This is the piston of a double-acting air cylinder with a 12 mm bore and 10 mm stroke. Between the rubber stops there is 20 mm of room. On the axis, the rear stop and the cover behind it leave a pocket 7 mm across and 4.5 mm deep.

Take the rod-side face as datum. A 6 mm stainless rod enters by 4 mm, and its end is tapped M3. The joint must not leak from one side to the other at 10 bar.

Magnetic switches in the housing, with slot floors 9 mm above the axis, must sense the piston, so it carries their magnet. The bore is honed, hard anodised and greased once for life. Thrust is up to 113 N. Landing on either stop gives about 530 N, spread over a ring from 7.5 mm outward. Speed reaches 0.8 m/s, temperature −10 to +60 °C. Annual need: 4,000.

With 20 mm of room and 10 mm of stroke, the piston can be 10 mm long. It is turned from 6061-T6, which is light and doesn't draw the magnet's field away from the switches.

The 11.7 mm body never needs to touch the bore. Three outer grooves take, from the rod side, a split acetal wear ring, a split magnet ring and a double-acting seal. The grooves and the 6 mm rod pilot are cut in one chucking, so the seal runs true to the rod.

An M3 screw passes through a 3.4 mm hole and clamps the piston against the rod's end. Its head, 5.5 mm across and 3 mm high, enters the pocket in the rear stop and leaves 1.5 mm for the rubber to give. Inside the pilot, a groove with a 7.6 mm floor holds a 1 mm O-ring on the rod, squeezed almost 20%, which stops leakage along the joint.

The land behind the seal groove takes the rear landing and is 1.5 mm thick. The 530 N acts about 0.8 mm outside the 8 mm groove floor and bends the land there: 530 × 0.8/(π × 8 × 1.5²/6) = 45 MPa, low for 6061-T6.

The part in CadQuery (millimetres):

```python
"""Piston. The rod side is at z = 0."""

import cadquery as cq

BORE = 12
LEAD_IN = 0.3
PISTON_L = 10
ROD_D = 6
ROD_IN_PISTON = 4
PISTON_D = 11.7
WEAR_GROOVE = (0.8, 1.6, 10.4)
MAGNET_GROOVE = (3.2, 2.6, 8.4)
SEAL_GROOVE = (6.6, 1.9, 8)
PISTON_RING_GROOVE = (0.8, 1.4, 7.6)
PISTON_CLEAR_D = 3.4


def ring_grooves(grooves, to_d):
    """Ring grooves about z, each from its floor to the diameter to_d."""
    section = cq.Workplane("XZ")
    for start, width, floor_d in grooves:
        section = section.moveTo((floor_d + to_d) / 4, start + width / 2).rect(
            abs(to_d - floor_d) / 2, width
        )
    return section.revolve(360, (0, 0, 0), (0, 1, 0))


piston = (
    cq.Workplane("XY")
    .circle(PISTON_D / 2)
    .extrude(PISTON_L)
    .edges("%CIRCLE")
    .chamfer(LEAD_IN)
    .cut(ring_grooves([WEAR_GROOVE, MAGNET_GROOVE, SEAL_GROOVE], BORE))
)
piston = (
    piston.faces("<Z")
    .workplane(origin=(0, 0, 0))
    .cboreHole(PISTON_CLEAR_D, ROD_D, ROD_IN_PISTON)
    .faces("<Z")
    .edges(cq.selectors.RadiusNthSelector(0))
    .chamfer(LEAD_IN)
    .cut(ring_grooves([PISTON_RING_GROOVE], PISTON_CLEAR_D))
)

result = piston
```
